At the right-hand end of a bench's padded front, one piece of covering must close the corner. The box is 1,134 x 444 x 284 mm, with upright corners of 12 mm radius, an 11 mm roll at the outer rim and 6 mm at the base. Its walls are 40 mm thick round an open mouth of 1,054 x 364 mm. From the box's middle, the next front panel's seam shows at 380 mm along the front; the end panel's seam shows on the end face, 182 mm forward of the middle. Both neighbours reach 20 mm under this piece. A foot 78 mm across, centred 515 mm along and 172 mm forward of the middle, bears on its underside and on the end panel's, which runs 100 mm in from the end. It is fastened to timber under the base and inside the mouth, sees rubbing and damp wiping, and is needed 40,000 times a year.

The corner curves two ways where the upright edge meets the rim, so a flat fold won't lie smooth. I use 1 mm polyurethane faux leather, which stretches enough to be eased over the corner's rounded tip, and so keep a mitred seam off the spot that gets knocked most. Beyond the tip one uncut piece won't lie smooth: front, end and rim fill only 270° of a flat sheet's 360°, which leaves an uncut sheet about a fifth too full at the lap. So the blank has a 90° notch closed by a mitred seam some 40 mm long, from the tip across the rim to the mouth's corner, and a like notch under the base, with its edges butted and stapled so that the foot sits level. The mitre is sewn before the end panel's lap, whose stitches cross it and hold its allowances flat. The piece covers 187 mm of the front and runs 40 mm round onto the end, which moves the seam off the corner to a flat face. Along both seams it lies on top of its neighbour for the full 20 mm, with two rows of stitches, and slopes back to the padding beyond the lap, so no hard step shows there; at the seams themselves its cut edge stands about 1 mm proud of the neighbour. It covers the wall's underside and rim, and turns 42 mm down the front wall inside the mouth for the staples. A shallow crease follows the corner.

The model, in FreeCAD:

```python
"""Right field."""

import math
import FreeCAD as App
import Part
from FreeCAD import Vector

LID_L, LID_W, OVERHANG, BOX_H = 1140, 450, 3, 284
BOX_L, BOX_W = LID_L - 2 * OVERHANG, LID_W - 2 * OVERHANG
BOX_CORNER, RIM_R, BASE_R = 12, 11, 6
FIELD = 190  # seam to seam
SEAMS = [k * FIELD for k in range(-2, 3)]  # the back has the front's seams, and each end one near either corner
STITCH_OFF = 5
STITCH_R = 0.7
STITCH_DEEP = 0.2
COVER = 1
WALL_FOAM = 10
ALLOWANCE = 10  # of each panel at an upright seam
LAP = 2 * ALLOWANCE  # a turned edge can't follow the rolls, so these seams are lapped and stitched twice through both plies
LAP_STEPS = (COVER / 2, COVER, COVER / 2, COVER / 2)  # under, up, over and inside a wall: the foam gives a ply's room, on the wood the plies are squeezed
OVER, OVER_END = -0.5, -1  # the steps by which a lap's plies lie further in, and an outer field on its end cover
RAMP, RAMP_H = 15, 1.25 * COVER  # a stretched panel's slope toward a lap, and the most that it may rise
TUCK_R = 0.9  # the hollows into which a stretched panel's edges are tucked
FOOT_WRAP = 100  # the cover under the box's ends, where it gives each foot a level seat
TURN_DOWN = 42
MITRE_W = 0.2  # the fine line that a closed mitre shows
RAIL_T = 25
ARRIS = 1.5  # the rails' eased edges
SKIN = 3
FRAME_L, FRAME_W = (size - 2 * (COVER + WALL_FOAM + SKIN) for size in (BOX_L, BOX_W))
INNER_L, INNER_W = FRAME_L - 2 * RAIL_T, FRAME_W - 2 * RAIL_T
ROOM_L, ROOM_W = INNER_L - 2 * COVER, INNER_W - 2 * COVER
SIDES = (-1, 1)
PX = Vector(1, 0, 0)
PZ = Vector(0, 0, 1)
WALL_T = (BOX_W - ROOM_W) / 2
OVER_RIM = [Vector(0, 0, 0), Vector(0, BOX_H, 0), Vector(WALL_T, BOX_H, 0), Vector(WALL_T, BOX_H - TURN_DOWN, 0)]
WALL_WAY = ([Vector(WALL_T, 0, 0), *OVER_RIM], [BASE_R, RIM_R, ARRIS + COVER])
END_SEAM_WAY = (
    [Vector(FOOT_WRAP, 0, 0), Vector(0, 0, 0), Vector(0, BOX_H, 0), Vector(WALL_T - ARRIS - COVER, BOX_H, 0)],
    [BASE_R, RIM_R],
)  # it ends at the mouth's corner


def lapped(way, steps, inset=0):
    """A way that lies so many of a lap's steps further in, and inset under its face."""
    points, radii = way
    shifts = [(b - a).normalize().cross(PZ) * (steps * step + inset) for a, b, step in zip(points, points[1:], LAP_STEPS)]
    moved = [before + after + at for at, before, after in zip(points, [Vector(), *shifts], [*shifts, Vector()])]
    return moved, [r - inset for r in radii]


def eased(way, steps, inset=0):
    """A stretched panel's lapped way: its step runs out just short of the tucked edges."""
    (corners, radii), (level, _) = lapped(way, steps, inset), lapped(way, -steps / 5, inset)
    first, last = (level[end] + (level[before] - level[end]).normalize() * COVER for end, before in ((0, 1), (-1, -2)))
    return [first, *corners[1:-1], last], radii


def along(way):
    """The placement for a section at a way's start, with its y inward, and the path to sweep it along."""
    corners, radii = way
    points = [Vector(0, corner.x, corner.y) for corner in corners]
    edges = []
    reached = points[0]
    for before, at, after, r in zip(points, points[1:], points[2:], radii):
        back, on = (before - at).normalize(), (after - at).normalize()
        half = back.getAngle(on) / 2
        reach = r / math.tan(half)
        start, end = at + back * reach, at + on * reach
        middle = at + (back + on).normalize() * (r / math.sin(half) - r)
        edges.append(Part.LineSegment(reached, start).toShape())
        edges.append(Part.Arc(start, middle, end).toShape())
        reached = end
    edges.append(Part.LineSegment(reached, points[-1]).toShape())
    heading = (points[1] - points[0]).normalize()
    place = App.Placement(points[0], App.Rotation(PX, heading.cross(PX), heading, "ZXY"))
    return place, Part.Wire(edges)


def stitching(way, inset):
    """The dents of the two rows of stitches along a lap whose middle is at x = 0; the cloth follows them at any inset."""
    place, path = along(way)
    rows = []
    for s in SIDES:
        section = Part.Wire(Part.makeCircle(STITCH_R + inset, Vector(s * STITCH_OFF, STITCH_DEEP - STITCH_R, 0)))
        section.Placement = place
        rows.append(path.makePipeShell([section], True, False))
    return Part.makeCompound(rows)


def seam(pad, at, turn, way, steps, inset):
    """Shapes the padding for a lap whose middle is at a place: a stretched panel rides over its neighbour and shows the stitches."""
    flat = LAP + 2 * COVER
    top, foot = flat / 2, flat / 2 + RAMP_H / math.tan(math.radians(RAMP))
    place, path = along(eased(way, steps, inset))
    section = Part.makePolygon(
        [Vector(x, y, 0) for x, y in ((-top, 0), (top, 0), (foot, RAMP_H), (-foot, RAMP_H), (-top, 0))]
    )
    section.Placement = place
    band = path.makePipeShell([section], True, False)
    stitches = stitching(eased(way, steps), inset)
    band, stitches = (strip.rotated(Vector(), PZ, turn).translated(at) for strip in (band, stitches))
    return pad.fuse(band).cut(stitches)


def padded(length, width, corner, way, inset):
    """The padded shape that a cover goes round, inset under its face, with a shallow crease up each corner."""
    corners, radii = way
    height = corners[2].y
    tip = corner * (1 - math.cos(math.pi / 4))
    lines = Part.makeCompound(
        [
            Part.makeCylinder(COVER / 2 + inset, height, Vector(sx * (length / 2 - tip), sy * (width / 2 - tip), 0))
            for sx in SIDES
            for sy in SIDES
        ]
    )
    pad = Part.makeBox(
        length - 2 * inset,
        width - 2 * inset,
        height - 2 * inset,
        Vector(inset - length / 2, inset - width / 2, inset),
    )
    pad = pad.makeFillet(corner - inset, [e for e in pad.Edges if e.BoundBox.ZLength > height / 2])
    top = max(pad.Faces, key=lambda face: face.CenterOfMass.z)
    pad = pad.makeFillet(radii[1] - inset, top.Edges)
    base = min(pad.Faces, key=lambda face: face.CenterOfMass.z)
    pad = pad.makeFillet(radii[0] - inset, base.Edges)
    return pad.cut(lines)


def box_pad(inset):
    """The padded box, with its mouth as deep as the cover turns in, and the seams of its right field."""
    mouth = Part.makeBox(
        ROOM_L + 2 * inset,
        ROOM_W + 2 * inset,
        BOX_H,
        Vector(-ROOM_L / 2 - inset, -ROOM_W / 2 - inset, BOX_H - TURN_DOWN + COVER - inset),
    )
    if inset:
        mouth = mouth.makeFillet(TUCK_R, mouth.Edges)
    pad = padded(BOX_L, BOX_W, BOX_CORNER, WALL_WAY, inset).cut(mouth)
    top = max(pad.Faces, key=lambda face: face.CenterOfMass.z)
    rim = min(top.Wires, key=lambda wire: wire.BoundBox.XLength)
    pad = pad.makeFillet(ARRIS + COVER - inset, rim.Edges)
    pad = seam(pad, Vector(BOX_L / 2, -ROOM_W / 2 - ALLOWANCE, 0), 90, END_SEAM_WAY, OVER_END, inset)
    return seam(pad, Vector(SEAMS[-1] + ALLOWANCE, -BOX_W / 2, 0), 0, WALL_WAY, OVER, inset)


edge = SEAMS[-1]

# One skin, eased round its corner's tip
room = Part.makeBox(300, 100, BOX_H + 100, Vector(edge, -ROOM_W / 2 - 100, -50))
field = box_pad(0).cut(box_pad(COVER)).common(room)

# The blank's two 90-degree notches, closed from the tip to the mouth's corner: butted under the base, and sewn across the rim
tip = (BOX_L / 2 - BOX_CORNER, BOX_CORNER - BOX_W / 2)
mouth_corner = (ROOM_L / 2 - COVER, COVER - ROOM_W / 2)  # just past it, so that the cut runs out
for z in (-COVER, BOX_H - 3 * COVER):
    outline = [
        Vector(x + s * MITRE_W / math.sqrt(2), y, z)
        for (x, y), s in ((tip, -1), (tip, 1), (mouth_corner, 1), (mouth_corner, -1), (tip, -1))
    ]
    mitre = Part.Face(Part.makePolygon(outline)).extrude(Vector(0, 0, 4 * COVER))
    field = field.cut(mitre)

result = field.removeSplitter()
Part.show(result)
```
